Under the bench of an electrolyser test station is a rack of electronics; to its left is a room with water and hydrogen pipework. This wall parts the two and lets a pair of 600 A copper bars through. Depths are from the middle of the front post, heights from the deck.

- It closes the opening from the deck to the bench's edge at 851.5 mm.
- Posts with their right faces in one plane: depth -30 to 30, 127 to 167, and from 830. A rail blocks that plane from 870.
- The bars lie flat, one above the other, and fill 40 x 40 mm, centred at depth 717.5 and height 496. Steel stays at least 8 mm from them.
- An insulating plate, 114 mm square, holds the bars from the rack side, in two slots of 45.4 x 10.4 mm. It has M5 threads at 90 x 90 and is screwed on from the wet side.
- A removable cover is held by M5 screws from the rack side, at depth 808, heights 470 and 530.
- 40 a year.

This wall has to stop spray and gas, and carries almost nothing. It is a flat DC01 sheet, 1.5 mm thick and 865 x 847.5 mm, laser-cut, welded to the posts and powder coated. The posts' faces lie in one plane, so it needs no folds.

- **Edges:** the front edge lies on the middle of the front post, which gives a 30 mm lap. The rear edge laps its post by 35 mm and stops 5 mm short of the rail.
- **Window:** one opening, 66 mm square, serves both bars, so a single insulating plate covers it. It leaves (66 - 40) / 2 = 13 mm from copper to steel, against the 8 asked for. The plate overlaps it by 24 mm all round.
- **Plate screws:** four 5.5 mm clearance holes, as the threads are in the plate.
- **Cover screws:** 1.5 mm of sheet would hold under two turns of M5. Two 6.4 mm holes take press-in nuts instead, so the cover can come off again and again.
- **Seal:** a sheet as high as the opening would meet deck and bench edge to edge, with no room for a seal, and would not stop gas. So it stops 2 mm short at top and bottom: 851.5 - 2 x 2 = 847.5 mm. Once the bench is on, a bead of polyurethane sealant on the rack side closes the sheet's edges all round. The plate's slots also leave (45.4 - 40) / 2 = 2.7 mm open at both edges of each bar. Once the bars are in, the same sealant fills the slots and runs round the rim of the plate, which lies dry on the sheet.

The model, in build123d:

```python
"""Divider. Closes the wet room toward the rack; its origin is the middle of the window for the DC bars.

x runs to the rear, y up and z toward the rack.
"""

from build123d import *

X = Vector(1, 0, 0)
Z = Vector(0, 0, 1)
BOTH = (-1, 1)


def corners(a, b):
    """The four corners of a rectangle a by b about its middle."""
    return [(u * a / 2, v * b / 2) for u in BOTH for v in BOTH]


DEPTH = 1300
BASE_Z = 150
BENCH_Z = 1035
MID_Y = DEPTH / 2
SHEET = 1.5
SKIN = 20  # from the outer faces to the frame
CLEAR = {3: 3.4, 4: 4.5, 5: 5.5, 6: 6.6, 8: 9, 10: 11, 12: 13.5}
CLINCH = {4: (5.4, 7.9, 2), 5: (6.4, 8.7, 2)}  # shank, body and height of self-clinching nuts
TUBE = 40
FRAME_IN = SKIN + TUBE
PARTITION_Y = 370  # middle of the partition's posts
SEAL_GAP = 2  # sealant closes the sheet to the deck and to the bench's edge
BENCH_EDGE = 33.5
BENCH_RAIL_TOP = BENCH_Z - BENCH_EDGE
RECESS_Y = 437.5
RACK_UNIT = 44.45
RACK_FRONT_Y = 130
COMPUTER_Z = 260
SUPPLY_Z = COMPUTER_Z + 7 * RACK_UNIT
SUPPLY = (445, 736, 132.5)
CASE_T = 2
CARRIER_T = 8
CARRIER_Z = CASE_T + CARRIER_T
SINK = (120, 220, 45)
SINK_Z = CARRIER_Z + SINK[2]
MODULE = (106.4, 61.4, 30)
POLE_Z = SINK_Z + MODULE[2]  # tops of all terminals
OUTPUT_DROP = 30
BAR_T = 10
BAR_Y = MID_Y + RECESS_Y
MINUS_RUN_Z = SUPPLY_Z + POLE_Z + BAR_T / 2  # middle of the level run
PLUS_RUN_Z = MINUS_RUN_Z - OUTPUT_DROP
BUSHING_Z, BUSHING_SCREWS = (PLUS_RUN_Z + MINUS_RUN_Z) / 2, (90, 90)
LINK_COVER_YS = (RACK_FRONT_Y + SUPPLY[1] + 2, 1160)
LINK_COVER_TAB = 36
LINK_COVER_SCREW_ZS = (620, 680)


def plane_at(origin, way=Z, x=None):
    """The plane at origin that faces that way; on an upright one, y is up."""
    if x is None:
        x = X if abs(way.Z) > 0.99 else Z.cross(way)
    return Plane(Vector(origin), x_dir=x, z_dir=way)


def at(origin, way=Z, x=None):
    return Location(plane_at(origin, way, x))


def block(x0, x1, y0, y1, z0, z1, mode=Mode.ADD):
    with Locations(((x0 + x1) / 2, (y0 + y1) / 2, (z0 + z1) / 2)):
        Box(abs(x1 - x0), abs(y1 - y0), abs(z1 - z0), mode=mode)


def boss(points, way, d, length, mode=Mode.ADD):
    with Locations(*(at(point, way) for point in points)):
        Cylinder(d / 2, length, align=(Align.CENTER, Align.CENTER, Align.MIN), mode=mode)


def drill(points, way, d, depth):
    boss(points, way, d, depth, Mode.SUBTRACT)


def midplane(sketch, half, mode=Mode.ADD):
    """Extrudes a sketch this far to both sides."""
    way = sketch.faces()[0].normal_at()
    return extrude(Pos(way * -half) * sketch, 2 * half, dir=way, mode=mode)


def rounded(width, height, radius, points=((0, 0),), plane=Plane.XY):
    with BuildSketch(plane) as sketch:
        with Locations(*points):
            RectangleRounded(width, height, radius)
    return sketch.sketch


def window(width, height, radius, points=((0, 0),), reach=SHEET, plane=Plane.XY):
    midplane(rounded(width, height, radius, points, plane), reach, mode=Mode.SUBTRACT)


with BuildPart() as wall:
    block(PARTITION_Y - BAR_Y, DEPTH - FRAME_IN - 5 - BAR_Y, BASE_Z + SEAL_GAP - BUSHING_Z, BENCH_RAIL_TOP - SEAL_GAP - BUSHING_Z, 0, SHEET)
    window(66, 66, 5)
    drill(corners(*BUSHING_SCREWS), Z, CLEAR[5], SHEET)
    drill([(LINK_COVER_YS[1] + LINK_COVER_TAB / 2 - BAR_Y, z - BUSHING_Z) for z in LINK_COVER_SCREW_ZS], Z, CLINCH[5][0], SHEET)

result = wall.part
```
